Background: a cover for the electronics at the rear end of a robot joint. People lean on it and knock against it, and service staff take it off.

Datum: the mounting plate under the electronics, and the joint's axis.
- Housing rim: 121 mm across, slanted. It rises from 0.5 mm below the datum at 180° to 30.5 mm above it at 0°. Its top 2.5 mm is stepped in to 119 mm.
- A 3 mm foam gasket lies on the rim, to be squeezed to 2 mm.
- Three posts with M3 threads stand on a 100 mm circle at 60, 180 and 300°; their tops are at 45 mm.
- Wires and plugs rise to 46 mm within 40 mm of the axis.
- IP54, 0 to 45 °C.
- No screw head may stand out.
- Needed: 1,000 a year.

At 1,000 a year a mould pays, and PC-ABS takes knocks well. The wall is 2.2 mm, with 1° of draft on the flanks. The mould parts along the slanted rim, so both halves draw along the axis.

The roof's underside lies at 48.8 mm, clear of the wires. At each post it steps down to 45 mm, so the posts fix the cap's height, and with it the gasket's squeeze. Outside, these steps are notches 3.8 mm deep that are open to the edge. An M3 head with a 0.5 mm sealing washer needs 3.5 mm, and stays below the surface.

A skirt reaches 2.2 mm down round the stepped rim with 0.3 mm of play. It centres the cap, hides the gasket and sheds water. The top edge is rounded by 5 mm for people's hands. Thirteen shallow grooves, 0.5 mm deep, cross the top and leave 1.7 mm of wall.

The model, in build123d:

```python
"""Large cap. The joint's axis is z, the mounting plate's top lies at z = 113, and 0° is toward +x."""

from math import cos, hypot, radians, sin, tan
from types import SimpleNamespace as Sizes
from build123d import *

SHOULDER_STEP = 140.5
WRIST_STEP = 102.5
PITCH = {2: 0.4, 2.5: 0.45, 3: 0.5, 4: 0.7, 5: 0.8, 6: 1, 8: 1.25}
CLEAR = {2: 2.4, 2.5: 2.9, 3: 3.4, 4: 4.5, 5: 5.5, 6: 6.6, 8: 9, 10: 11}
POINT = 0.3  # a drill's point, in diameters
FLANGE = 6.5
LIP = 2
BAND_SEAT = 0.8
COVER_WALL = 1
COVER_PROUD = 0.5
CAPTIVE_WASHER = {3: (6, 0.5), 5: (9, 1)}


def keyhole_flange(**sizes):
    f = Sizes(**sizes)
    f.top, f.band = FLANGE + f.gap + LIP, FLANGE + f.gap + BAND_SEAT
    f.cover = f.r + COVER_PROUD - COVER_WALL
    f.thread = f.length - CAPTIVE_WASHER[f.screw][1] - FLANGE + 1.6 * PITCH[f.screw]
    return f


BASE_FACE = keyhole_flange(name="Large", r=58.5, spigot=55.5, bolts=48.5, neck=42.5, gap=5, screw=5, length=16, eye=10, twist=10)
ELBOW_FACE = keyhole_flange(name="Elbow", r=49, spigot=46.5, bolts=40, neck=34.5, gap=5, screw=5, length=16, eye=10, twist=12)
ARM_FACE = keyhole_flange(name="Upper arm", r=44, spigot=41.5, bolts=35, neck=29.5, gap=5, screw=5, length=16, eye=10, twist=13)
WRIST_FACE = keyhole_flange(name="Wrist", r=38, spigot=35.5, bolts=30.5, neck=26.5, gap=3.5, screw=3, length=12, eye=7, twist=12)
STANDOFF_ANGLES = (60, 180, 300)
MOTOR_LEAD = 110
READER_LEAD = 240
SOLENOID_ANGLE = 330
TRUNK_HOLES, BRANCH_HOLES = {"power": (1.9, 4.2), "bus": (-2.6, 2)}, {"power": (1.6, 3), "bus": (-1.9, 2)}
CAP_WALL, CAP_TOP, CAP_NOTCH, CAP_EDGE, CAP_DRAFT, CAP_BEAD, CAP_FALL, CAP_ROOT = 2.2, 51, 3.8, 5, 1, 1.3, 3, 4
CAP_LEDGE = (3.5, 1.5)
CAP_GROOVE = (2.5, 0.5)
CAP_GROOVE_PITCH = 6
RIM_SPIGOT, SKIRT, SKIRT_PLAY = (2.5, 0.5), 2.2, 0.3  # the housing's rim, high and set back; the cap's skirt reaches down round it
GASKET_GAP = 2
ARM_DRIVE = Sizes(name="Arm", front=20, web=55, web_end=69, iron=(75.5, 96.5), coil=4.5, rear=102.5, seat=105, top=113, spring=1.5,
                  gear_size=25, flexspline=31.75, spline=42.5, wave_w=14, clip=(11.45, 1.2), seal=16, carrier=27, carrier_screws=22.5,
                  bearing="6805", journal=12.5, inner_ring=14.4, bearing_r=18.5, bearing_w=7, shaft_ring=(12.1, 1.2, 1.75), shaft_bore=9, rotor_seat=14,
                  tube_d=15.875, tube_wall=1.6, tube=7.5, tube_bearing=("6702", 8.4, 10.5), tube_hub=10.5, tube_screws=14.5, tube_flange=19, grommet=6.5,
                  neck=14.3, hub=15, hub_ring=(14.6, 1.5, 2.3), disc=(46.5, 30.5, 0.6, 1.5, 0.85), washer=23.5, star_root=19, star_arm=(5, 5), pin=32,
                  ring=20, posts=35, spacers=38, board=44, ratio=121, speed=150, peak=207)
WRIST_DRIVE = Sizes(name="Wrist", front=17.5, web=41, web_end=53, iron=(59, 79), coil=4, rear=84.5, seat=86, top=93, spring=1.5,
                    gear_size=17, flexspline=21.6, spline=30, wave_w=9, clip=(6.7, 1), seal=10.5, carrier=20, carrier_screws=15.5,
                    bearing="6802", journal=7.5, inner_ring=8.95, bearing_r=12, bearing_w=5, shaft_ring=(7.2, 1.2, 1.75), shaft_bore=5.5, rotor_seat=9,
                    tube_d=10.2, tube_wall=1.2, tube=5, tube_bearing=("6700", 5.7, 7.5), tube_hub=7.5, tube_screws=10.5, tube_flange=15, grommet=4,
                    neck=8.9, hub=10, hub_ring=(9.6, 1.2, 1.75), disc=(31.7, 20.4, 0.4, 1.1, 0.6), washer=16, star_root=13.5, star_arm=(3.6, 3), pin=21.5,
                    ring=14, posts=27.5, spacers=28, board=34, ratio=101, speed=180, peak=34)
ARM_DRIVE.sockets = {"J1": (21, 0, 90), "J3": (30, -10, 90), "J2": (2, 27, 0), "J4": (9, -11, 0), "J5": (-14.5, 17, 180),
                     "J6": (*polar(34, SOLENOID_ANGLE - 15), 0), "J7": (*polar(32, READER_LEAD), 0), "J8": (13, 18, 0)}
WRIST_DRIVE.sockets = {"J1": (17, 6, 90), "J3": (17, -5, 90), "J2": (-14, 6, 270), "J4": (-14, -5, 270), "J5": (*polar(20, MOTOR_LEAD), 180),
                       "J6": (*polar(24, SOLENOID_ANGLE - 15), 0), "J7": (*polar(22, READER_LEAD), 0)}
LARGE = Sizes(name="Large", drive=ARM_DRIVE, out=BASE_FACE, side=BASE_FACE, r=60, centre=79, rim=(112.5, 143.5), blend=5, room=53.5, standoffs=50,
              gear=48, gear_screw=4, gear_screws=12, gear_circle=53.5, race=40, out_screw=6, out_circle=32, stator=42.5, rotor=26,
              plate_screw=5, plate_screws=48.5, rated=140)
ELBOW = Sizes(name="Elbow", drive=ARM_DRIVE, out=ELBOW_FACE, side=ARM_FACE, r=50, centre=79, rim=(100.5, 133.5), blend=6, room=46, standoffs=42,
              gear=42.5, gear_screw=3, gear_screws=20, gear_circle=45.5, race=33, out_screw=6, out_circle=27, stator=35, rotor=21.5,
              plate_screw=4, plate_screws=41, rated=87)
WRIST = Sizes(name="Wrist", drive=WRIST_DRIVE, out=WRIST_FACE, side=WRIST_FACE, r=39, centre=61, rim=(92.5, 109.5), blend=5, room=35.5, standoffs=31.5,
              gear=30, gear_screw=3, gear_screws=8, gear_circle=34, race=25, out_screw=4, out_circle=20.5, stator=25, rotor=15,
              plate_screw=3, plate_screws=31, rated=24)
LARGE.face, ELBOW.face, WRIST.face = SHOULDER_STEP - LARGE.centre, 62, WRIST_STEP - WRIST.centre
LARGE.holes, ELBOW.holes, WRIST.holes = TRUNK_HOLES, BRANCH_HOLES, BRANCH_HOLES


def polar(r, angle):
    return r * cos(radians(angle)), r * sin(radians(angle))


def ring_of(r, angles):
    """Points on a circle: at these angles, or so many evenly spaced astride the x axis."""
    if isinstance(angles, int):
        angles = [(k + 0.5) * 360 / angles for k in range(angles)]
    return [polar(r, a) for a in angles]


def from_top(points, z):
    return [Pos(x, y, z) for x, y in points]


def chamfered(profile):
    """Corners (r, z); a third number is that corner's chamfer."""
    out = []
    for before, (r, z, *size), after in zip(profile[-1:] + profile, profile, profile[1:] + profile[:1]):
        for a, b, *_ in (before, after) if size else ():
            share = size[0] / hypot(a - r, b - z)
            out.append((r + (a - r) * share, z + (b - z) * share))
        if not size:
            out.append((r, z))
    return out


def half_section(profile):
    with BuildSketch(Plane.XZ) as sketch:
        Polygon(*chamfered(profile), align=None)
    return sketch.sketch


def turned(profile):
    with BuildPart() as part:
        revolve(half_section(profile), Axis.Z)
    return part.part


def cut_at(places, tool):
    with Locations(*places):
        add(tool, mode=Mode.SUBTRACT)


def drill(places, d, depth, blind=False):
    cut_at(places, turned([(0, 0), (d / 2, 0), (d / 2, -depth), (0, -depth - POINT * d * blind)]))


def bar(points, r):
    """Round-ended bars from point to point."""
    with BuildSketch() as sketch:
        for a, b in zip(points, points[1:]):
            SlotCenterPoint(((a[0] + b[0]) / 2, (a[1] + b[1]) / 2), b, 2 * r)
    return sketch.sketch


def rim_plane(m, lift=0):
    """The slanted seam between housing and cap."""
    slope = (m.rim[1] - m.rim[0]) / (2 * m.r)
    return Plane((0, 0, sum(m.rim) / 2), x_dir=(1, 0, slope), z_dir=(-slope, 0, 1)).offset(lift)


def rim_drum(m, r, top):
    """A drafted drum on the module's axis, from the edge of the cap's skirt to this height over the slanted rim."""
    stretch = 1 / rim_plane(m).z_dir.Z
    with BuildPart() as part:
        for lift in (-SKIRT, top):
            size = r - (lift + SKIRT) * tan(radians(CAP_DRAFT))
            with BuildSketch(Plane(Pos(0, 0, lift * stretch) * rim_plane(m).location)):
                Ellipse(size * stretch, size)
        loft(ruled=True)
    return part.part


def cap_socket(m):
    """It holds the gasket, and centres the cap on the housing's rim."""
    return rim_drum(m, m.r - RIM_SPIGOT[1] + SKIRT_PLAY, GASKET_GAP)


def cap_facet(m, inset=0):
    slope = CAP_FALL / (0.6 * m.r)
    return Plane((-0.4 * m.r, 0, m.drive.top + CAP_TOP - inset), x_dir=(1, 0, slope), z_dir=(-slope, 0, 1))


def cap_flank(m, z):
    """The crown's radius at this height."""
    return m.r - (z - m.rim[0] + CAP_ROOT) * tan(radians(CAP_DRAFT))


def cap_form(m, inset):
    """The cap's crown, less a wall: a drafted drum with three screw notches; the wrist's has a ledge round its top, and a sloping facet."""
    z0, z1, r = m.rim[0] - CAP_ROOT, m.drive.top + CAP_TOP - inset, m.r - inset
    crown, (ledge, drop) = cap_flank(m, z1) - inset, CAP_LEDGE
    with BuildPart() as part:
        with BuildSketch(Plane.XZ) as section:
            if m is WRIST:
                Polygon((0, z0), (r, z0), (crown, z1 - drop), (crown - ledge, z1 - drop), (crown - ledge - 1, z1), (0, z1), align=None)
            else:
                Polygon((0, z0), (r, z0), (crown, z1), (0, z1), align=None)
            fillet(section.vertices().sort_by(Axis.X)[-2], (ledge - 0.5 if m is WRIST else CAP_EDGE) - inset)
        revolve(axis=Axis.Z)
        if m is WRIST:
            split(bisect_by=cap_facet(m, inset), keep=Keep.BOTTOM)
        with BuildSketch(Plane.XY.offset(z1 - CAP_NOTCH)):
            for a in STANDOFF_ANGLES:
                add(bar([polar(m.standoffs, a), polar(m.r + 5, a)], 3.5 + inset))
        extrude(amount=CAP_NOTCH + 1, taper=-5, mode=Mode.SUBTRACT)
    return part.part


def cap_skin(m):
    """The cap's outside: the crown, the skirt round its slanted rim and, on the arm's joints, slanting grooves across its top."""
    field, (width, depth) = m.standoffs - 6, CAP_GROOVE
    count = int((field - width) / CAP_GROOVE_PITCH)
    with BuildPart() as part:
        add(cap_form(m, 0))
        split(bisect_by=rim_plane(m, GASKET_GAP), keep=Keep.TOP)
        add(rim_drum(m, m.r + CAP_BEAD, GASKET_GAP + CAP_WALL))
        for k in () if m is WRIST else range(-count, count + 1):
            with BuildSketch(Plane.XY.offset(m.drive.top + CAP_TOP).rotated((0, 0, 45))):
                with Locations((0, k * CAP_GROOVE_PITCH)):
                    SlotOverall(2 * (field**2 - (k * CAP_GROOVE_PITCH) ** 2) ** 0.5, width)
            extrude(amount=-depth, taper=20, mode=Mode.SUBTRACT)
    return part.part


m = LARGE

with BuildPart() as part:
    add(cap_skin(m))
    add(cap_socket(m), mode=Mode.SUBTRACT)
    add(cap_form(m, CAP_WALL), mode=Mode.SUBTRACT)
    drill(from_top(ring_of(m.standoffs, STANDOFF_ANGLES), m.drive.top + CAP_TOP), CLEAR[3], CAP_NOTCH + CAP_WALL)

result = part.part
```
